Between elbow and wrist of a collaborative arm, one tube per arm (6,000 a year) carries bending or twist of up to 220 N m, at which the elbow's brake slips, and lets a thin wire harness pass. Measured from the middle of the elbow's coupling, its near end enters a socket of 73.9 mm bore that runs from 7.5 to 24.3 mm, and its far end meets a collar of 75 mm diameter at 272 mm, from which a spigot of 67.5 mm reaches 18 mm back into the tube. Rubber clips grip it outside at 75 mm, the skin should run flush into both end pieces, and the arm works indoors at IP54.

The tube must be stiff, light and flush at both ends. Drawn 6061-T6 of 75 x 4 mm comes to size, so only the ends see a lathe; anodising finishes it.

At the elbow the outside is turned down to 73.8 mm for 16.6 mm, which leaves 0.05 mm all round for adhesive. The 0.6 mm step hides the socket's lip. At the wrist the 67 mm bore is opened to 67.6 mm for 19 mm, with the same bond gap round the spigot.

The weakest section is the elbow seat, with 3.4 mm of wall. Its section modulus is about 12,650 mm³, so 220 N m gives 17 MPa, far below what 6061-T6 bears. The wall is there for stiffness. In twist the bond on the wrist's spigot, the more heavily loaded one, sees 220,000 / 33.75 / 3,820 mm² = 1.7 MPa, so glue will do and no weld softens the tube.

The end stops 0.2 mm short of the socket's floor, so the step sets the length: 264.3 mm overall.

CAD program (CadQuery, mm):

```python
"""Forearm tube."""

import math
import cadquery as cq

SHOULDER_OFFSET = 137.8
FOREARM = 392.2
WRIST_2 = 99.7
EDGE = 0.4


class Coupling:
    """Toothed coupling under a black band: large, medium, small. Lengths along the axis count from its middle."""

    def __init__(c, k):
        c.skin = (57, 47, 38)[k]  # radius over the band
        c.half = (6.5, 5, 4)[k]  # half the band's width


LARGE_COUPLING, MEDIUM_COUPLING, SMALL_COUPLING = Coupling(0), Coupling(1), Coupling(2)


class JointSize:
    """Joint module, large or small. z is its axis and points to the cap, x is the axis of its side port."""

    def __init__(j, k):
        j.c = (LARGE_COUPLING, SMALL_COUPLING)[k]
        j.end = (-62, -46.5)[k]  # the band's side at the output
        j.mid = j.end - j.c.half
        j.port = (SHOULDER_OFFSET, WRIST_2)[k] + j.mid  # middle of the coupling at the side port


SMALL = JointSize(1)
BEND_PORT = 64
FORE_TUBE, FORE_RIM, FORE_FLARE, FORE_END, FLARE_ROUND = 37.5, 9, 8, 3, 5
FORE_LONG = FOREARM - BEND_PORT - SMALL.port
FORE_BORE = 33.5
FORE_SPIGOT = 18
TUBE_STEP = 0.6
TUBE_WEB = 2.5
TUBE_SHORT = 0.2


def flare(c, rim, long, tube):
    """From the band's side over the rim and the cone to the tube, with a radius in the root."""
    slope = math.atan2(c.skin - tube, long)
    root, run = c.half + rim + long, FLARE_ROUND * math.tan(slope / 2)
    return [
        (c.skin - EDGE, c.half),
        (c.skin, c.half + EDGE),
        (c.skin, c.half + rim),
        (tube + run * math.sin(slope), root - run * math.cos(slope)),
        (tube, root + run),
    ]


def fore_flare():
    return flare(MEDIUM_COUPLING, FORE_RIM, FORE_FLARE, FORE_TUBE)


def tube_seat(c, outside):
    """The end of a tube in a flare, whose lip stops on its step and lies flush with it."""
    (tube, lip), end = outside[-1], c.half + TUBE_WEB + TUBE_SHORT
    return [(tube - TUBE_STEP - EDGE, end), (tube - TUBE_STEP, end + EDGE), (tube - TUBE_STEP, lip), (tube, lip)]


FORE_COLLAR = SMALL_COUPLING.half + FORE_END
FORE_SEAT = FORE_BORE + TUBE_STEP / 2


def forearm_seat():
    """The tube's bore at the wrist, from its end inward."""
    end = FORE_LONG - FORE_COLLAR
    return [(FORE_SEAT + EDGE, end), (FORE_SEAT, end - EDGE), (FORE_SEAT, end - FORE_SPIGOT - 1), (FORE_BORE, end - FORE_SPIGOT - 2)]


def make_forearm_tube():
    seat = tube_seat(MEDIUM_COUPLING, fore_flare())
    return (
        cq.Workplane("XZ")
        .polyline([(FORE_BORE, seat[0][1]), *seat, (FORE_TUBE, FORE_LONG - FORE_COLLAR), *forearm_seat()])
        .close()
        .revolve(360, (0, 0), (0, 1))
    )


result = make_forearm_tube()
```
